A drone's landing leg swings up 70° in flight. This lever turns the leg when a sliding pin pushes it. 240 a year.

Origin: the pivot.
- Pivot: 6 mm pin in flanged plastic bushes, 8 mm outside, pressed in from both sides.
- Sliding pin: 8.92 mm diameter, on a level line 26 above the pivot; 22 outboard with the leg down, up to 18 inboard with it raised.
- Leg down: the strut leans 19° from upright, foot outboard.
- Strut fitting: its flat face is square to the strut, 35 below the pivot along the strut. M5 screws sit 53 and 31 inboard of the pivot, measured along that face.
- Room: 32 mm between two side plates. A level plate lies 43 above the pivot; over the lever it has a window 36 mm long and 26 wide, centred above the pivot.
- Landing: 29 N m swings the leg outward and must not drive the pin back.
- Greased, in dust.

The landing must lock the mechanism, so the slot's angle comes first. With the leg down I lay the slot 8° off the pin's path. Friction acts on both the slot and the pin's guide, so 4° at each, a coefficient of 0.07, is enough to hold it. Whether the grease leaves that much is to be tested.

That puts the slot's centre line 22.7 mm from the pivot, and the pin 25.4 mm along it. The landing presses on the slot with 29 / 0.0254 = 1.1 kN, on its lower side, which is backed by the lever's body. Through the swing the pin moves between 12.7 and 25.4 mm along the slot, and I leave 0.5 mm spare at each end.

I mill the lever from 7075 plate and hard-anodise it, because the slot is a sliding face. At 14 mm thick the pin's pressure is 9 MPa, and the bush flanges have 9 mm on each side. The foot has two M5 threads 9 mm deep. A short slot beside the pivot takes out weight. The lever's top corner swings up to 43.6 mm above the pivot, 0.6 mm into the window of the plate above.

CAD program (FreeCAD, mm):

```python
"""Leg lever. The strut lies along -z. With the leg down the slot lies 8 degrees off the path of the sliding pin (the
crosshead), so that friction on the slot and on the pin's guide can hold the pin in a landing."""

import math
import FreeCAD as App
import Part
from FreeCAD import Vector

PITCH = {3: 0.5, 4: 0.7, 5: 0.8, 6: 1, 8: 1.25, 10: 1.5}  # ISO 261 coarse
PIVOT_BUSH = 8
DRIVE_RISE, DRIVE_DOWN, DRIVE_WEDGE, DRIVE_JOURNAL = 26, 22, 8, 9
LEG_SPLAY, LEG_OFFSET, LEG_LEVER, LEG_FOOT, LEG_CRANK, LEG_BOLT = 19, 53, 14, 35, 9, 22
SLOT_DOWN = math.radians(DRIVE_WEDGE)
SLOT_OFFSET = DRIVE_RISE * math.cos(SLOT_DOWN) - DRIVE_DOWN * math.sin(SLOT_DOWN)
CROSSHEAD_DOWN = DRIVE_DOWN
Y, Z = Vector(0, 1, 0), Vector(0, 0, 1)


def turn(point, angle):
    v = App.Rotation(Z, angle).multVec(Vector(point[0], point[1], 0))
    return v.x, v.y


def through(edges):
    """Extrudes a closed profile, drawn at y = 0, over the lever's thickness."""
    face = Part.Face(Part.Wire(edges))
    face.translate(Vector(0, -LEG_LEVER / 2, 0))
    return face.extrude(Vector(0, LEG_LEVER, 0))


def outline(*corners):
    """A polygon in x, z; a corner's third number is its radius."""
    points = [Vector(c[0], 0, c[1]) for c in corners]
    starts, ends, arcs = [], [], []
    for i, corner in enumerate(corners):
        p = points[i]
        if len(corner) < 3:
            starts.append(p)
            ends.append(p)
            continue
        radius = corner[2]
        back = (points[i - 1] - p).normalize()
        ahead = (points[(i + 1) % len(points)] - p).normalize()
        angle = back.getAngle(ahead) / 2
        start = p + back * (radius / math.tan(angle))
        end = p + ahead * (radius / math.tan(angle))
        middle = p + (back + ahead).normalize() * (radius / math.sin(angle) - radius)
        starts.append(start)
        ends.append(end)
        arcs.append((i, Part.Arc(start, middle, end).toShape()))
    arcs = dict(arcs)
    edges = []
    for i in range(len(points)):
        if i in arcs:
            edges.append(arcs[i])
        edges.append(Part.makeLine(ends[i], starts[(i + 1) % len(points)]))
    return through(edges)


def slot(width, a, b):
    """A round-ended slot in x, z, from centre to centre."""
    a, b = Vector(a[0], 0, a[1]), Vector(b[0], 0, b[1])
    tip = (b - a).normalize() * (width / 2)
    side = Y.cross(tip)
    return through([
        Part.makeLine(a + side, b + side),
        Part.Arc(b + side, b + tip, b - side).toShape(),
        Part.makeLine(b - side, a - side),
        Part.Arc(a - side, a - tip, a + side).toShape(),
    ])


def drill(part, points, way, d, depth):
    for point in points:
        part = part.cut(Part.makeCylinder(d / 2, depth, point, way))
    return part


def tap(part, points, way, m, depth):
    """Blind threads, drilled three pitches deeper."""
    part = drill(part, points, way, m, depth)
    return drill(part, points, way, m - PITCH[m], depth + 3 * PITCH[m])


def crank(u, v, *radius):
    return (*turn((u, v), DRIVE_WEDGE - LEG_SPLAY), *radius)


LEVER_BOLTS = (-LEG_OFFSET, LEG_BOLT - LEG_OFFSET)

half, e = LEG_LEVER / 2, SLOT_OFFSET
near, far = (math.sqrt(DRIVE_RISE ** 2 + x ** 2 - e ** 2) + spare for x, spare in ((0, -0.5), (CROSSHEAD_DOWN, 0.5)))

part = outline((LEVER_BOLTS[0] - 7, -LEG_FOOT), (LEVER_BOLTS[1] + 9, -LEG_FOOT), (-4, -14, 10), crank(10, -6, 10),
               crank(far + LEG_CRANK, e - 6, 8), crank(far + LEG_CRANK, e + LEG_CRANK, 8.5),
               crank(near - 6, e + LEG_CRANK, 8.5), (-35, -19, 8), (LEVER_BOLTS[0] - 7, -21, 4))
part = part.cut(slot(DRIVE_JOURNAL, crank(near, e), crank(far, e)))
part = part.cut(slot(8, (-21, -19), (-12, -9)))
part = drill(part, [Vector(0, -half, 0)], Y, PIVOT_BUSH, LEG_LEVER)
part = tap(part, [Vector(x, 0, -LEG_FOOT) for x in LEVER_BOLTS], Z, 5, 9)

result = part
Part.show(result)
```
